Design the blade that connects one wire of a data cable to a circuit board when the wire is pushed onto it. The wire is 22 to 26 AWG, with copper of 0.40 to 0.64 mm and insulation of 0.9 to 1.4 mm, and nobody strips it first.

With the board's rear face as datum, the wire's centre comes to rest 4.5 to 5.7 mm out. The blade passes through a support slot 2.4 x 0.6 mm, between 1 and 2.2 mm out, and may stand up to 7.5 mm tall. The nearest blade stands beside it, 2.8 mm from centre to centre. The board is 1.6 mm thick with 1.1 mm plated holes, the housing leaves 0.7 mm free in front of them for the pins' ends, and there is no second soldering pass for this joint. Pushing a wire on takes about 32 N. The joint carries 1.5 A indoors. Each jack has eight, so we need 8,000,000 a year.

With no solder available, one end must hold itself in the board while the other cuts the wire. Both ends are springs, so I stamp the blade from 0.4 mm phosphor bronze and tin it, in a progressive die.

The fork's slot is 0.32 mm wide, narrower than the thinnest copper, so every size is gripped. That is also 0.8 of the strip's thickness, about the narrowest slot a punch lasts at. A V mouth, 1.2 mm wide and 0.9 deep, guides the wire in and cuts the insulation. The slot is 4 mm long, and its end lies 3.2 mm from the board, beyond the wire's resting place.

The fork is 2.2 mm wide at the base, leaving 0.6 to its neighbour, and tapers to 1.7 at the tip to enter the support slot easily.

The pin has an eye 1.25 mm wide. Strip 0.4 mm thick meets the round 1.1 mm hole with its corners, where there is room for only 1.02, so the hole squeezes the eye shut by about 0.22 of its 0.5 mm gap. The pin's 0.5 mm nose enters freely, and the shoulders rest on the board and take the push.

The part in CadQuery (millimetres):

```python
"""IDC contact. A tapered fork with a V mouth that cuts the insulation, on a pin with a sprung eye; y = 0 is the shoulder that bears on the board."""

import cadquery as cq

BOARD_T = 1.6
TAIL_W = 0.5
IDC_W, IDC_TIP_W, IDC_T, IDC_L, IDC_R = 2.2, 1.7, 0.4, 7.2, 0.2
IDC_SLOT, IDC_SLOT_L, IDC_MOUTH, IDC_MOUTH_L = 0.32, 4, 1.2, 0.9
PIN_NECK, PIN_EYE_W, PIN_EYE_GAP, PIN_L = 0.95, 1.25, 0.5, 2.1  # the eye is drawn free; the plated hole closes it
IDC_EDGE = [(TAIL_W / 2, -PIN_L), (PIN_NECK / 2, -BOARD_T), (PIN_EYE_W / 2, -BOARD_T / 2), (PIN_NECK / 2, 0),
            (IDC_W / 2, 0), (IDC_W / 2, IDC_L - IDC_SLOT_L), (IDC_TIP_W / 2, IDC_L)]
PIN_EYE_EDGE, PIN_EYE_R = [(IDC_SLOT / 2, -BOARD_T), (PIN_EYE_GAP / 2, -BOARD_T / 2), (IDC_SLOT / 2, 0)], 0.15


def both_edges(edge):
    """A closed polygon on the XY plane, from its right edge."""
    return cq.Workplane("XY").polyline(edge + [(-u, v) for u, v in reversed(edge)]).close()


fork = (
    both_edges(IDC_EDGE)
    .extrude(IDC_T / 2, both=True)
    .edges("|Z")
    .filter(lambda e: abs(e.Center().x) > IDC_MOUTH / 2)
    .fillet(IDC_R)
)
slot = (
    cq.Workplane("XY", origin=(0, IDC_L, 0))
    .slot2D(2 * IDC_SLOT_L, IDC_SLOT, 90)
    .extrude(IDC_T, both=True)
)
mouth = (
    cq.Workplane("XY", origin=(0, IDC_L, 0))
    .polyline([(IDC_MOUTH / 2, 0), (-IDC_MOUTH / 2, 0), (-IDC_SLOT / 2, -IDC_MOUTH_L), (IDC_SLOT / 2, -IDC_MOUTH_L)])
    .close()
    .extrude(IDC_T, both=True)
)
eyelet = both_edges(PIN_EYE_EDGE).extrude(IDC_T, both=True).edges("|Z").fillet(PIN_EYE_R)

result = fork.cut(slot).cut(mouth).cut(eyelet)
```
